In a hollow robot wrist, the middle of three nested tubes drives the second housing round a 50° bend. Design that tube; 400 a year.

Datum: the point where the two axes meet, forward positive, mm.
- It drives a bevel ring of 40 teeth, module 3, at ratio 1:1. That ring's axis leans 50° and passes through the datum.
- Its own bearing is 110 × 126 × 8, from -54 to -46, with a 0.5 shim on each side. It must be held both ways.
- The inner tube is Ø80. The inner tube's bearing, 96 outside and 8 wide, sits in this tube from -42 to -34.
- A sleeve bored Ø96.4 surrounds it from -61 back. In front, the housing leaves Ø122.
- A spur gear fits on the rear end. Its seat is at -117 and its register is Ø95, 2 long.
- Peak torque: 160 N m, reversing, in grease. Teeth can't be ground after hardening.

One piece carries the bevel, both bearing seats and the spur gear's seat, so no joint between them can slip or run out. It is turned from 42CrMo4 tube. The bevel teeth are milled with a ball mill and hardened, and the seats are ground.

The 40 teeth lie between radii of 54.5 and 60.5 mm, just inside the housing. At the mean radius they carry 160 ÷ 0.0575 = 2.8 kN. They are cut with backlash, and the shims set the mesh.

Behind them a Ø115 shoulder backs the outer bearing's Ø110 seat, and a groove for a snap ring closes it. The front is bored Ø96 for the inner tube's bearing.

The shank is Ø95, 0.7 mm clear of the sleeve, with an 82 mm bore, 1 mm clear of the inner tube. Its 6.5 mm wall takes twelve M3 threads in the rear end. At about 3.8 kN each they hold some 240 N m by friction.

The part in FreeCAD (millimetres):

```python
"""B tube."""

import math
import FreeCAD as App
import Part
from FreeCAD import Vector

OBLIQUE = 50
SCREW, PITCH = 3, 0.5
EDGE = 0.5
BEVEL_BACKLASH = 0.06
R_JOINT = -50
SLIM, TUBE_BEARING = (110, 126, 8), (80, 96, 8)
WRIST_SEAL = (115, 123, 4)
SEAT = SLIM[0] / 2
LAND = WRIST_SEAL[0] / 2
SHIM = 0.5  # nominal: each is picked from graded thicknesses, to set a bevel's mesh or to take out a bearing's end play
B_GEAR_Z, B_GEAR_WIDTH = -131, 16
BEVEL_MODULE, B_BEVEL = 3, (40, 54.5, 60.5)  # teeth, inner and outer radius
CONE = 90 - OBLIQUE / 2
AXIS = Vector(0, 0, 1)


def polar(r, degrees):
    return r * math.cos(math.radians(degrees)), r * math.sin(math.radians(degrees))


def evenly(count, first=0):
    return [first + 360 * k / count for k in range(count)]


def broken(profile, edge=EDGE):
    """A half section (radius, z), anticlockwise, with a lead-in chamfer on each square outer corner; a third number sets a corner's own."""
    points = []
    for a, b, c in zip(profile[-1:] + profile[:-1], profile, profile[1:] + profile[:1]):
        u, v = Vector(b[0] - a[0], b[1] - a[1], 0), Vector(c[0] - b[0], c[1] - b[1], 0)
        size = b[2] if len(b) > 2 else edge * (min(u.Length, v.Length) > 2.2 * edge)
        u.normalize()
        v.normalize()
        if size and b[0] > 0 and u.cross(v).z > 0.99:
            points += [(b[0] - size * u.x, b[1] - size * u.y), (b[0] + size * v.x, b[1] + size * v.y)]
        else:
            points.append(b[:2])
    return points


def turned(profile):
    points = [Vector(r, 0, z) for r, z in profile]
    return Part.Face(Part.makePolygon(points + points[:1])).revolve(Vector(0, 0, 0), AXIS, 360)


def groove(radius, floor, z0, z1):
    return [(radius, z0, 0), (floor, z0), (floor, z1), (radius, z1, 0)]


def tapped(d, depth, pitch):
    """A blind tapped hole that goes up from the origin, with its pilot drill's point."""
    r, pilot = d / 2, round(d - pitch + 0.01, 1) / 2
    end = depth + 2 * pitch
    return turned([(0, 0), (r, 0), (r, depth), (pilot, depth), (pilot, end), (0, end + 0.6 * pilot)])


def involute(pitch_radius, radius):
    """The angle by which a 20 degree flank has drawn back between the pitch circle and this radius."""
    angles = [math.acos(min(1, pitch_radius * math.cos(math.radians(20)) / r)) for r in (radius, pitch_radius)]
    return math.degrees(math.tan(angles[0]) - angles[0] - math.tan(angles[1]) + angles[1])


def bevel_flank(teeth):
    """Foot, middle and top of a bevel flank on the back cone, as (across, above the pitch cone)."""
    r = BEVEL_MODULE * teeth / 2 / math.cos(math.radians(CONE))
    half = math.degrees((math.pi * BEVEL_MODULE / 2 + BEVEL_BACKLASH) / (2 * r))
    points = [polar(q, half + involute(r, q)) for q in (r - 0.85 * BEVEL_MODULE, r, r + 0.9 * BEVEL_MODULE)]
    return [(y, x - r) for x, y in points]


def bevel_plane(r):
    c, s = math.cos(math.radians(CONE)), math.sin(math.radians(CONE))
    way = Vector(s, 0, -c)
    return App.Placement(way * (r / way.x), App.Rotation(Vector(0, 1, 0), Vector(c, 0, s), way, "ZXY"))


def bevel_section(teeth, r):
    """A tooth gap at pitch radius r of a bevel ring that lies below its apex and looks up; its round root is the ball mill's"""
    k = r / (BEVEL_MODULE * teeth / 2)
    flank = [(k * u, k * v) for u, v in bevel_flank(teeth)]
    rights, lefts = [[Vector(side * u, v, 0) for u, v in flank] for side in (1, -1)]
    right, left = Part.Arc(*rights).toShape(), Part.Arc(*lefts).toShape()
    # the root runs on from both flanks, round a centre midway between them
    foot, tangent = rights[0], right.tangentAt(right.FirstParameter)
    centre = Vector(0, foot.y + foot.x * tangent.x / tangent.y, 0)
    bottom = centre - Vector(0, (foot - centre).Length, 0)
    root = Part.Arc(rights[0], bottom, lefts[0]).toShape()
    section = Part.Wire([right, Part.LineSegment(rights[2], lefts[2]).toShape(), left, root])
    section.Placement = bevel_plane(r)
    return section


def bevel_gaps(bevel):
    teeth, inner, outer = bevel
    gap = Part.makeLoft([bevel_section(teeth, r) for r in (inner - 2, outer + 3)], True, True)
    return [gap.rotated(Vector(0, 0, 0), AXIS, a) for a in evenly(teeth)]


def bevel_tips(bevel):
    """The outer and the inner end of a bevel ring's tip cone, as (radius, z)."""
    teeth, inner, outer = bevel
    rise = math.atan(0.8 * math.sin(math.radians(CONE)) * 2 / teeth)
    return [(r, -r / math.tan(math.radians(CONE) + rise)) for r in (outer, inner)]


B_SHANK = 47.5
B_BORE = 41
B_TUBE_BEARING_Z = R_JOINT - SLIM[2] / 2
T_FRONT_Z = -42
B_END = B_GEAR_Z + B_GEAR_WIDTH - 2
B_CLIP_Z = B_TUBE_BEARING_Z - SHIM

B_TUBE = [(B_BORE, B_END), (B_SHANK, B_END), (B_SHANK, R_JOINT - 10), (SEAT, R_JOINT - 10), *groove(SEAT, SEAT - 1.3, B_CLIP_Z - 2.15, B_CLIP_Z), (SEAT, R_JOINT + 4 + SHIM),
          (LAND, R_JOINT + 4 + SHIM), (LAND, -38), (B_BEVEL[2], -38), *bevel_tips(B_BEVEL), (B_BEVEL[1], -32), (TUBE_BEARING[1] / 2, -32), (TUBE_BEARING[1] / 2, T_FRONT_Z),
          (45.5, T_FRONT_Z), (45.5, T_FRONT_Z - 2), (B_BORE, T_FRONT_Z - 2)]

# ring screws
screw_hole = tapped(SCREW, 7, PITCH)
ring_screws = [screw_hole.translated(Vector(*polar(88.5 / 2, a), B_END)) for a in evenly(12, 15)]

tube = turned(broken(B_TUBE))
tube = tube.cut(ring_screws)
result = tube.cut(bevel_gaps(B_BEVEL))
Part.show(result)
```
